- Clamps an end stop to the underside of a slotted aluminium rail, from inside the rail.
- Datum: midway between the two clamping screws, on top of the rail's lips.
- Two M6 screws come up through the slot, 8 mm each side of the datum along the rail, and reach 7 mm above the lips.
- The slot is 16 mm wide; the lips are 3 mm thick. Inside, the rail is 34.8 mm wide at the lips and 32 mm high.
- Slid in from the rail's open end; nobody can hold it while the screws are turned.
- A 10 kg carriage runs into the stop's buffer: up to 200 N along the rail.
- Wet greenhouse; the stop is taken off for service. 40 a year.

Since the nut can't be held, one plate carries both threads, and the rail's own walls stop it from turning. It is 30 mm wide in 34.8, so it slides in freely and rests on about 7 mm of lip each side.

It is 44 mm long, which spreads the clamping: two screws at 3 kN press on 2 × 7 × 44 = 616 mm², about 10 MPa on the aluminium. The same 6 kN at a friction of 0.15 holds 900 N, against the 200 N blow.

It is laser-cut from 6 mm stainless 304, which gives six turns of M6 and leaves the screws 1 mm through. Stainless threads survive repeated removal in the wet better than aluminium ones, as long as they don't run dry: the screws are stainless A2 too, and could gall and seize in a nut that nobody can reach. They are set in medium thread lock, which also lubricates them as they go in; clean the threads and put on fresh thread lock at each refit. The corners have a 3 mm radius, so they don't dig in while sliding.

CAD program (FreeCAD, mm):

```python
"""Stop nut. x runs along the rail from the end stop's face, so the brief's datum is at x = 37; z = 0 is the top of the lips."""

import FreeCAD as App
import Part
from FreeCAD import Vector

STOP_BOLTS = (29, 45)
STOP_NUT_T = 6


def holes(spots, d, depth):
    """Holes down from the spots."""
    return [Part.makeCylinder(d / 2, depth, Vector(*spot), Vector(0, 0, -1)) for spot in spots]


nut = Part.makeBox(44, 30, STOP_NUT_T, Vector(sum(STOP_BOLTS) / 2 - 22, -15, 0))
corners = [e for e in nut.Edges if e.BoundBox.ZLength > STOP_NUT_T / 2]
nut = nut.makeFillet(3, corners)
nut = nut.cut(holes([(x, 0, STOP_NUT_T) for x in STOP_BOLTS], 6, STOP_NUT_T))

result = nut
Part.show(result)
```
